Design the tray that carries the two flight packs of a survey drone, 1,000 a year.

In mm, x from the centre line, y forward from the front face of the bulkhead behind it:

- Packs: side by side, each 65 wide, 190 long, 1.9 kg, at y 16 to 206. A buffer strip fills y 0 to 16 behind them; it comes out for longer packs of 205, which must also fit.
- Two hold-down straps, 20 wide, pass round packs and tray at y 90 and 160.
- Bulkhead: 3 thick, with a slot 40.2 x 3.2.
- Belly ribs support the tray at y 30 to 60, 118 to 142 and 180 to 204.
- A pack stop, 3 thick, stands across the tray at y 207.5 to 210.5, with a 26 wide tenon.
- Motor controller, 34 x 54, at y 214 to 268.
- Room: x ±68.3 as far as y 208, then ±26 as far as y 269.
- Landing load: 112 N from the packs.

Under the packs, the belly ribs leave at most 58 mm unsupported, so 3 mm plywood is enough for 112 N spread under two packs. Laser cutting makes all the openings in one pass.

The main area is 136 mm wide, just wider than the packs. Notches 3 mm deep at both edges bring each strap in against the packs' sides and stop it from creeping. They are 22 mm long for a 20 mm strap.

A 40 mm tab enters the bulkhead and fixes the rear end. At the front a tongue 50 mm wide carries the motor controller, where the body leaves no room for the full width.

The slot for the pack stop is 26.2 x 3.2 mm and lies in the root of that tongue, forward of the longest pack. Six windows of 40 x 40 mm save weight. The packs bridge them, and a 30 mm spine remains down the middle.

CAD program (build123d, mm):

```python
"""Battery tray. Here the front face of the bulkhead is at y = -40, so y is 40 less than in the brief."""

import math
from build123d import *

PLY, TAB_PLAY = 3, 0.2
BAY_FRONT = -43
TAB_HALF = 20
TRAY_HALF = 68
TRAY_FRONT = 168
TRAY_TIP = 228
STRAPS_Y = (50, 120)
PACK, PACK_Y, STRAP = (65, 190, 76), 71, 20  # here the packs balance the aircraft at a third of the chord
PACK_STOP_Y = PACK_Y + PACK[1] / 2 + 1.5
STOP_TAB = 26


def both_halves(points):
    """An outline from its right half."""
    return points + [(-u, v) for u, v in reversed(points) if u]


def outline_of(points, radius=0, grow=0):
    """A polygon with round corners, its sides moved outward by grow."""
    points = [Vector(p) for p in points]
    turn = math.copysign(1, sum(a.cross(b).Z for a, b in zip(points, points[1:] + points[:1])))
    normals = [(b - a).normalized().cross(Vector(0, 0, turn)) for a, b in zip(points, points[1:] + points[:1])]
    face = Face(Wire.make_polygon([p + (m + n) * (grow / (1 + m.dot(n))) for p, m, n in zip(points, normals[-1:] + normals, normals)]))
    return face.fillet_2d(radius, face.vertices()) if radius else face


half = [(TAB_HALF, BAY_FRONT), (TAB_HALF, BAY_FRONT + PLY), (TRAY_HALF, BAY_FRONT + PLY), (TRAY_HALF, TRAY_FRONT), (25, TRAY_FRONT), (25, TRAY_TIP)]
with BuildPart() as plate:
    with BuildSketch():
        add(outline_of(both_halves(half)))
        with Locations(*[(x, y) for x in (-TRAY_HALF, TRAY_HALF) for y in STRAPS_Y]):
            Rectangle(2 * (TRAY_HALF - PACK[0]), STRAP + 2, mode=Mode.SUBTRACT)
        with Locations((0, PACK_Y)), GridLocations(70, 64, 2, 3):
            RectangleRounded(40, 40, 10, mode=Mode.SUBTRACT)
        with Locations((0, PACK_STOP_Y + PLY / 2)):
            Rectangle(STOP_TAB + TAB_PLAY, PLY + TAB_PLAY, mode=Mode.SUBTRACT)
    extrude(amount=PLY)

result = plate.part
```
